A 2.2 kg battery slides into a metal cage from the back of a running robot and must not rattle. Between the battery's flat top and the cage's roof there are 3.5 mm, and this piece fills that gap. The roof is 151 mm wide and reaches from 38 mm ahead of its datum to 45 mm behind.

Four screw heads, 5.7 mm across, hang under it, 48 mm to each side, 10 mm ahead and 38 mm behind. The battery's leading edges have a 3 mm chamfer. Count on three times the battery's weight when the robot lands. The piece stays on the roof when the battery is changed, by hand and often. 200 a year.

The gap varies from cage to cage and from battery to battery, so the filler has to be soft. I take 5 mm self-adhesive foam, which the 3.5 mm gap squeezes by 30 percent. The battery's chamfer gets its edge under the foam as it slides in.

The pad is 80 × 70 mm. Its sides stay 5 mm clear of the screw heads, so it lies flat on the roof, and it fits within the roof's 83 mm depth. Three times the battery's weight is 65 N, which over 5,600 mm² is 12 kPa. The foam must push back harder than that when squeezed by 30 percent, or the battery lifts and knocks. Soft upholstery foam gives only about 4 kPa, so I take microcellular polyurethane foam of about 20 kPa at that squeeze, which presses on the battery with 112 N.

It is cut on a steel-rule die, which costs little for so plain an outline. The corners have a 5 mm radius, because a sharp corner is where a pad starts to peel when something slides past it.

The part in CadQuery (millimetres):

```python
"""Pack pad, drawn upside down about the roof's datum: the face at z = 0 sticks to the roof, and x runs across it."""

import cadquery as cq

PACK_PAD = (80, 70, 5)  # foam that holds the pack down, squeezed by 30%

pad = (
    cq.Workplane("XY")
    .box(*PACK_PAD, centered=(True, True, False))
    .edges("|Z")
    .fillet(5)
)

result = pad
```
